A safety scanner sits in a pocket at each front corner of a driverless truck, and each pocket needs a floor and a roof: 1,200 pieces a year. Measure x outward from the frame's side face and y back from the truck's nose. A bent sheet wall, 90 high, forms the pocket's back at y 200 and its inner side at x 0. From y 50 that side slants to x -50, y 22. The truck's outer skin is 4 thick, with its outside at x 153 and a corner radius of 110 into a shallow nose. The scanner weighs 0.26 kg and stands at x 97, y 87. Its two M4 threads lie 36 apart on a line at 45°, running outward and back. The pocket is open to dust and the occasional hand.

A flat sheet is enough for 0.26 kg, so the piece is laser-cut from DC01, 2 thick, and welded to the edges of the pocket's wall. Paint follows the welding.

The inner and rear edges follow the wall, slant included, so the weld has a full edge to run on. It runs inside the pocket, because at x 0 the wall lies on the frame, and a bead outside would hold it off. The outer edge copies the truck's outline 5 inside the surface, which leaves 1 to the skin. The skin can then be taken off without touching the pocket. A hand then meets this outer edge, which comes sharp from the laser, so both its rims are broken by 0.4 before welding, while the piece is loose and flat. The program draws the edge square and notes the break beside it.

Two holes of 4.5 take the scanner's screws from below. Every piece has them, though the roof does not use them. One blank then serves as floor and roof, and turned over it fits the other side of the truck. Four pieces in each truck come from one cutting program and one stock bin.

CAD program (build123d, mm):

```python
"""Pocket plate. Floor or roof of a scanner pocket.

x = 0 is the truck's middle: the frame's side face is at x = 250, and the nose at y = -620. z = 0 is the middle of the sheet.
"""

import functools
import math
from build123d import *

BODY = 403  # half the width
NOSE, NOSE_R, CORNER_R = -620, 1400, 110
LAND = 12  # straight between nose and corner
NOSE_TURN = math.asin((BODY - CORNER_R) / math.hypot(NOSE_R - CORNER_R, LAND)) - math.atan(LAND / (NOSE_R - CORNER_R))
NOSE_END = NOSE_R * NOSE_TURN  # lengths along the outline, from the middle of the nose
CORNER_START = NOSE_END + LAND
SIDE_START = CORNER_START + CORNER_R * (math.pi / 2 - NOSE_TURN)
SIDE_Y = NOSE + NOSE_R - (NOSE_R - CORNER_R) * math.cos(NOSE_TURN) + LAND * math.sin(NOSE_TURN)
SKIN = 4  # wall of the plastic covers
POCKET_SCOOP = [(-570, 0), (-598, 50)]  # the inner wall slopes out to the skin, so that the scanners' fields meet 90 before the nose: y, and inward from the frame's side face
TRAY_T = 2
TRAY_BACK = -420
SCANNER_AT = (347, -533)
SCANNER_TURN = 45
SCANNER_SCREWS = (-18, 18)
CHEEK_X = 250
SIDES = (-1, 1)
CLEARANCE = {3: 3.4, 4: 4.5, 5: 5.5, 6: 6.6, 8: 9, 10: 11, 12: 13.5, 16: 17.5}


def shape(corners, plane=Plane.XY):
    """A sketch through corners (u, v), or (u, v, radius) where they are rounded."""
    with BuildSketch(plane) as sketch:
        Polygon(*[c[:2] for c in corners], align=None)
        for u, v, radius in (c for c in corners if len(c) == 3):
            fillet(sketch.vertices().sort_by_distance((u, v, 0))[0], radius)
    return sketch.sketch


def on_body(s, z=0, inset=0):
    """The point s along the body's outline from the middle of the nose (+ to the right), at height z, inset from the skin."""
    run = abs(s)
    nose = min(run, NOSE_END) / NOSE_R
    land = min(max(run - NOSE_END, 0), LAND)
    turn = nose + min(max(run - CORNER_START, 0), SIDE_START - CORNER_START) / CORNER_R
    x = (NOSE_R - CORNER_R) * math.sin(nose) + land * math.cos(nose) + (CORNER_R - inset) * math.sin(turn)
    y = NOSE + NOSE_R - (NOSE_R - CORNER_R) * math.cos(nose) + land * math.sin(nose) - (CORNER_R - inset) * math.cos(turn)
    return Vector(math.copysign(x, s), y + max(run - SIDE_START, 0), z)


def along_side(y):
    """How far along the outline the side reaches y."""
    return SIDE_START + y - SIDE_Y


def body_plan(inset, rear, z=0):
    """The body's outline, closed at y = rear."""
    at = functools.partial(on_body, inset=inset)
    with BuildSketch(Plane.XY.offset(z)) as plan:
        with BuildLine():
            ThreePointArc(at(-NOSE_END), at(0), at(NOSE_END))
            for side in SIDES:
                Line(at(side * NOSE_END), at(side * CORNER_START))
                ThreePointArc(*[at(side * s) for s in (CORNER_START, (CORNER_START + SIDE_START) / 2, SIDE_START)])
                Line(at(side * SIDE_START), at(side * along_side(rear)))
            Line(at(-along_side(rear)), at(along_side(rear)))
        make_face()
    return plan.sketch


scoop = [(CHEEK_X - inward, y) for y, inward in POCKET_SCOOP]
with BuildPart() as plate:
    extrude(shape([*scoop, (scoop[-1][0], NOSE), (BODY, NOSE), (BODY, TRAY_BACK), (CHEEK_X, TRAY_BACK)]), TRAY_T / 2, both=True)
    extrude(body_plan(SKIN + 1, 0), TRAY_T, both=True, mode=Mode.INTERSECT)  # the outer edge is drawn square; break both its rims by 0.4 before welding
    with Locations(Pos(SCANNER_AT) * Rot(0, 0, SCANNER_TURN)), Locations(*[(x, 0) for x in SCANNER_SCREWS]):
        Hole(CLEARANCE[4] / 2)

result = plate.part
```
